- 200 a year, for the welded steel body of a carrier robot.
- The part runs along the foot of a side wall and receives the bolts of a removable 5 mm belly plate, which carries the battery and closes the body against twist.
- Datum: the belly plate's upper face and the side wall's inner face.
- End walls stand 1,184 mm apart.
- Fourteen M10 × 20 flange bolts come up through the belly plate, 80 mm apart, centred on the length and 20 mm from the side wall.
- Each bolt is tightened to about 37 kN and holds about 5.3 kN of shear by friction.
- Room: the battery's side is 62 mm from the wall; lamp leads pass through the wall from 18 mm up.
- Road spray and frost. The body is painted after welding; the bolted faces are masked, so that they grip, and the seam is sealed once the belly plate is on.

This is a row of strong threads on a flat face, welded to the side wall and both end walls. Flat bar in S355 already has that shape, so it is sawn to 1,184 mm and tapped; nothing else is cut.

The bar is 40 mm wide, which puts the bolts on its centre line and leaves 22 mm to the battery. It is 10 mm thick, 8 mm below the lamp leads.

Ten millimetres is one bolt diameter of thread. With a shear area of about π × 10 × 10 × 0.8 = 250 mm², 37 kN gives 150 MPa, against roughly 205 MPa at shear yield. The threads go right through. A 20 mm bolt passes 5 mm of belly plate and stands 5 mm out above, where there is room.

CAD program (CadQuery, mm):

```python
"""Sill. The origin is on the belly plate's upper face, in the middle of the row of bolts, 20 mm from the side wall's inner face."""

import cadquery as cq

BAY_X = 600
WALL_T = 8
SILL_W, SILL_T, SILL_X = 40, 10, BAY_X - WALL_T
SILL_XS = range(-520, 521, 80)
SILL_HOLE_D = 10

result = (
    cq.Workplane("XY")
    .box(2 * SILL_X, SILL_W, SILL_T, centered=(True, True, False))
    .cut(
        cq.Workplane("XY")
        .pushPoints([(x, 0) for x in SILL_XS])
        .circle(SILL_HOLE_D / 2)
        .extrude(SILL_T)
    )
)
```
